- Gives a grinding fixture's spindle 24 equal positions, within 30 arcseconds, and a surface for locking it at any other angle.
- Datum: front bearing's inner ring, which the part touches; distances run backwards.
- Shaft 30.003 mm; an 8 mm key stands 3 mm out of it. A spacer is clamped against the part at 21 mm.
- Index plunger: 10 mm across, centred at 2 mm, moving radially. Its wedge nose is 4 mm wide at the tip, 14° a side, and must seat with the tip 37.5 mm from the axis. Parked, the tip is at 40.7 mm.
- Lock screw: 3.8 mm brass tip at 13 mm, reaching in to 34 mm from the axis.
- Housing: 81.5 mm bore, from -5 to 21 mm. A 64 mm boss fills its middle up to 2 mm, with a 48 mm hole.
- Torque: 10 N m by accident. Oily, enclosed.
- Yearly need: 1,000.

Any play on the shaft would show as index error, so the bore is 0.01 mm under the shaft and the wheel goes on warm. The key backs up the fit.

The wheel is O1, turned, notched and broached, then hardened. Bore and hub faces are ground first, and the notch flanks after them on an arbor in that bore, so the notches are true to the shaft.

The 80 mm rim clears the parked plunger by 0.7 mm. The notches run down to 35.5 mm radius, 2 mm below the wedge's tip, so the wedge seats on its flanks and never on the bottom. At 10 N m the flank carries 258 N over about 21 mm², or 12 MPa.

A 66 mm hollow in the front lets the rim reach over the housing's boss with 1 mm to spare. Behind the rim a plain 68 mm band takes the brass tip, so locking never marks a notch.

The model, in FreeCAD:

```python
"""Index wheel."""

import math
import FreeCAD as App
import Part
from FreeCAD import Vector

EDGE = 0.5  # usual chamfer
PRESS_GRIP, PUSH_GRIP = 0.01, 0.003  # interference
BEARING_ID = 30
JOURNAL_D = BEARING_ID + PUSH_GRIP
HUB_L = 21
HUB_D = 42
KEY_W = 8
KEY_RISE = 3.3
NOTCHES, WHEEL_D, WHEEL_RIM, WHEEL_CUP, CUP_DEPTH = 24, 80, 9, 66, 5
WHEEL_FRONT, WHEEL_BORE = -2, JOURNAL_D - PRESS_GRIP  # from the hub's face; it goes on warm
BRAKE_D = 68
BRAKE_END = 18
NOTCH_ROOT = 35.5
NOTCH_R = 1.6
WEDGE_R = 37.5
WEDGE_TIP = 4
WEDGE_ANGLE = 14


def wedge_half(r):
    return WEDGE_TIP / 2 + (r - WEDGE_R) * math.tan(math.radians(WEDGE_ANGLE))


def notch():
    corners = [Vector(r, side * wedge_half(r), -HUB_L)
               for r, side in ((NOTCH_ROOT, -1), (WHEEL_D / 2, -1), (WHEEL_D / 2, 1), (NOTCH_ROOT, 1))]
    gap = Part.Face(Part.makePolygon(corners + corners[:1])).extrude(Vector(0, 0, 2 * HUB_L))
    root = [e for e in gap.Edges if e.Length > HUB_L and abs(e.CenterOfMass.x - NOTCH_ROOT) < 0.01]
    return gap.makeFillet(NOTCH_R, root)


def turned(points):
    """Turned piece from (diameter, z) or (diameter, z, chamfer) corners of its half section."""
    corners = [Vector(d / 2, 0, z) for d, z, *_ in points]
    outline = []
    for i, (d, z, *edge) in enumerate(points):
        corner = corners[i]
        if edge:
            for neighbour in (corners[i - 1], corners[(i + 1) % len(corners)]):
                along = neighbour - corner
                outline.append(corner + along * (edge[0] / along.Length))
        else:
            outline.append(corner)
    section = Part.Face(Part.makePolygon(outline + outline[:1]))
    return section.revolve(Vector(0, 0, 0), Vector(0, 0, 1), 360)


floor, back, gap = WHEEL_FRONT + CUP_DEPTH, WHEEL_FRONT + WHEEL_RIM, notch()
wheel = turned([(WHEEL_BORE, 0, EDGE), (HUB_D, 0), (HUB_D, floor), (WHEEL_CUP, floor), (WHEEL_CUP, WHEEL_FRONT), (WHEEL_D, WHEEL_FRONT), (WHEEL_D, back),
                (BRAKE_D, back), (BRAKE_D, BRAKE_END, EDGE), (HUB_D, BRAKE_END), (HUB_D, HUB_L, EDGE), (WHEEL_BORE, HUB_L)])
gaps = [gap.rotated(Vector(0, 0, 0), Vector(0, 0, 1), i * 360 / NOTCHES) for i in range(NOTCHES)]
keyway = Part.makeBox(BEARING_ID / 2 + KEY_RISE, KEY_W, 2 * HUB_L, Vector(0, -KEY_W / 2, -HUB_L))

result = wheel.cut(gaps + [keyway])
Part.show(result)
```
